- Takes the torque of a 24 V servo motor to the first gear of a robot's wheel drive.
- Mating gear: phenolic, 103 teeth, module 0.7, pressure angle 20 degrees, 12 mm wide; centre distance 42 mm.
- Datum: the mounting plate's outer face. The mating teeth lie from 1.5 to 13.5 mm.
- Motor shaft: 6 mm in diameter, ending at 22.5 mm, with a flat 0.5 mm deep from 5 mm outward.
- Peak torque 1.0 N m for two seconds, in both directions; speed 3,000 rpm.
- It must come off the shaft with a hand key.
- It runs indoors under a cover, and must be quiet.
- 300 pieces a year.

The centre distance fixes the teeth: 2 × 42 / 0.7 − 103 = 17, which a 20 degree hob cuts with hardly any undercut. The pitch diameter is 11.9 mm, so the peak load is 1.0 / 0.00595 = 168 N. At the tooth's root that makes about 168 / (12 × 0.7 × 0.30) = 67 MPa, easy for C45 steel. The phenolic partner is the weaker one, so the pinion uses its whole 12 mm of width.

The root leaves 2 mm of metal round the 6 mm bore. A hub of 10 mm, just below the root diameter, runs on to a length of 21 mm, so the hob runs out freely and the hub ends flush with the shaft.

An M3 set screw in the hub, beyond the teeth, presses on the shaft's flat. The hub's wall gives it only 2 mm of thread, or four turns, so this joint needs a torque test with reversals. The teeth are thinned slightly for backlash.

CAD program (build123d, mm):

```python
"""Pinion. Its teeth start at z = 0, which lies 1.5 mm outside the mounting plate's outer face; z points away from the plate."""

import math
from collections import namedtuple
from build123d import *

MODULE = 0.7
PINION_TEETH = 17
GEAR_W = 12
GEAR_L = 21
BACKLASH = 0.06
MOTOR_SHAFT = 6
ON_Z = (Align.CENTER, Align.CENTER, Align.MIN)
LEFT = (-1, 0, 0)
PITCH = {3: 0.5, 4: 0.7, 5: 0.8, 6: 1}
Drilled = namedtuple("Drilled", "at along d depth tap tap_depth sink ream blind", defaults=(0, 0, 0, False, False))


def plain(at, along, d, depth, **more):
    return Drilled(tuple(at), tuple(along), d, depth, **more)


def tapped(at, along, m, depth, blind=False):
    return plain(at, along, m - PITCH[m], depth + 3 * PITCH[m] * blind, tap=m, tap_depth=depth, blind=blind)


def drill(holes):
    """Cuts holes from the part that is being built; threads are plain, at their major diameter."""
    tools = []
    for h in holes:
        r, mouth = h.d / 2, (h.tap or h.d) / 2
        wall = [(h.sink / 2, 0), (mouth, h.sink / 2 - mouth)] if h.sink else [(mouth, 0)]
        wall += [(mouth, h.tap_depth), (r, h.tap_depth), (r, h.depth)] if h.tap and h.blind else [(mouth, h.depth)]
        tip = h.depth + r * math.tan(math.radians(31)) * h.blind
        tools.append(Plane(h.at, z_dir=h.along) * Solid.revolve(section([(0, 0), *wall, (0, tip)]), 360, Axis.Z))
    add(tools, mode=Mode.SUBTRACT)


def section(profile):
    """Half of a turned piece, from (radius, z) corners taken anticlockwise; a third figure is the radius of the arc that leads there."""
    edges = []
    for a, b in zip(profile, [*profile[1:], profile[0]]):
        p, q = Vector(a[0], 0, a[1]), Vector(b[0], 0, b[1])
        if len(b) > 2:
            sag = b[2] - math.copysign(math.sqrt(b[2] ** 2 - (q - p).length ** 2 / 4), b[2])
            edges.append(Edge.make_three_point_arc(p, (p + q) / 2 + Vector(q.Z - p.Z, 0, p.X - q.X).normalized() * sag, q))
        else:
            edges.append(Edge.make_line(p, q))
    return Face(Wire(edges))


def polar(r, angle, z=0):
    return Vector(r * math.cos(math.radians(angle)), r * math.sin(math.radians(angle)), z)


def teeth(module, count, addendum=1):
    """A 20 degree involute gear with a tooth on +x."""
    pitch = module * count / 2
    base, tip, root = pitch * math.cos(math.radians(20)), pitch + addendum * module, pitch - 1.25 * module
    unwound = lambda r: math.degrees(math.tan(a := math.acos(base / r)) - a)
    half = lambda r: 90 / count - math.degrees(BACKLASH / 2 / pitch) + unwound(pitch) - unwound(max(r, base))
    edges = []
    for k in range(count):
        a, flank = 360 * k / count, (root, pitch, tip)
        edges += [Edge.make_three_point_arc(*(polar(r, a - half(r)) for r in flank)), Edge.make_line(polar(tip, a - half(tip)), polar(tip, a + half(tip))),
                  Edge.make_three_point_arc(*(polar(r, a + half(r)) for r in flank[::-1])), Edge.make_line(polar(root, a + half(root)), polar(root, a + 360 / count - half(root)))]
    return Face(Wire(edges))


SET_Z = GEAR_W + 4.5  # set screws sit in the hubs, beyond the teeth


def gear_profile(module, count, bore, hub, long, width=GEAR_W):
    tip = module * (count / 2 + 1)
    return [(bore / 2 + 0.3, 0), (tip, 0), (tip, width), *([(hub / 2, width), (hub / 2, long)] if hub else []), (bore / 2, long), (bore / 2, 0.3)]


PINION_PROFILE, PINION_HOLES = gear_profile(MODULE, PINION_TEETH, MOTOR_SHAFT, 10, GEAR_L), [tapped((5.5, 0, SET_Z), LEFT, 3, 4)]
profile = PINION_PROFILE
module = MODULE
count = PINION_TEETH
width = GEAR_W
holes = PINION_HOLES

with BuildPart() as gaps:
    Cylinder(module * (count / 2 + 2), width, align=ON_Z)
    extrude(teeth(module, count), width, mode=Mode.SUBTRACT)
with BuildPart() as gear:
    revolve(section([(r + module / 2 * (r > module * count / 2), z) for r, z in profile]), Axis.Z)
    add(gaps.part, mode=Mode.SUBTRACT)
    if holes:
        drill(holes)

result = gear.part
```
